Two ball bushings share one 15.875 mm bore, and something has to keep them apart and let oil reach both. Take the middle of the bore as datum. The retaining rings' inner faces lie 29.35 mm to either side, and each bushing is 22.225 mm long. We want about 0.3 mm of total end play. A 9.525 mm shaft runs through the middle and mustn't touch the part.

Oil arrives from a 1/4 in hole in the bore's wall, at the datum. The fitter drops the part in blind, so it must work at any angle. It carries only the bushings' drag, a few newtons along the bore. Expect light oil and -10 to 50 °C. Quantity is 2,000 a year.

The rings leave 58.7 mm. Less two bushings and 0.3 mm of play, that makes the length 13.95 mm. With so little load, 6061-T6 turned from bar is enough.

The outside is 15.7 mm, so it drops into the bore with 0.175 mm in hand. The 11.5 mm hole clears the shaft by 1 mm all round, and that gap carries the oil to both bushings.

A waist, 14 mm in diameter and 7 mm long, faces the 6.35 mm oil hole. It still covers the hole when the stack shifts within its end play. Oil runs round the waist to a single 3 mm cross hole, so the angle at which the part lands doesn't matter. The outer edges are broken by 0.3 mm to enter the bore.

The part in CadQuery (millimetres):

```python
"""Bushing spacer. z = 0 is its lower end; the middle of the bore lies at half its length, with the end play shared evenly."""

import cadquery as cq

INCH = 25.4
EDGE = 0.3  # edge break and lead-in
BLOCK_H = 2.5 * INCH
RING_MARGIN = 1.5
BUSHING_L = INCH * 7 / 8
RING_T = 0.9
END_PLAY = 0.3  # of the bushings between their rings
SPACER_L = BLOCK_H - 2 * (RING_MARGIN + RING_T + BUSHING_L) - END_PLAY
SPACER_D, SPACER_ID, SPACER_WAIST, SPACER_WAIST_L, SPACER_HOLE = 15.7, 11.5, 14, 7, 3


def groove(d_in, d_out, z, width):
    """A square groove round the axis, from z upward."""
    return cq.Workplane("XY", origin=(0, 0, z)).circle(d_out / 2).circle(d_in / 2).extrude(width)


spacer = (
    cq.Workplane("XY")
    .circle(SPACER_D / 2)
    .circle(SPACER_ID / 2)
    .extrude(SPACER_L)
    .edges("%CIRCLE")
    .edges(cq.selectors.RadiusNthSelector(-1))
    .chamfer(EDGE)
)
spacer = spacer.cut(
    groove(SPACER_WAIST, SPACER_D, (SPACER_L - SPACER_WAIST_L) / 2, SPACER_WAIST_L)
)  # leads the oil round to the hole
spacer = spacer.cut(
    cq.Workplane("XZ", origin=(0, 0, SPACER_L / 2)).circle(SPACER_HOLE / 2).extrude(SPACER_D / 2)
)

result = spacer
```
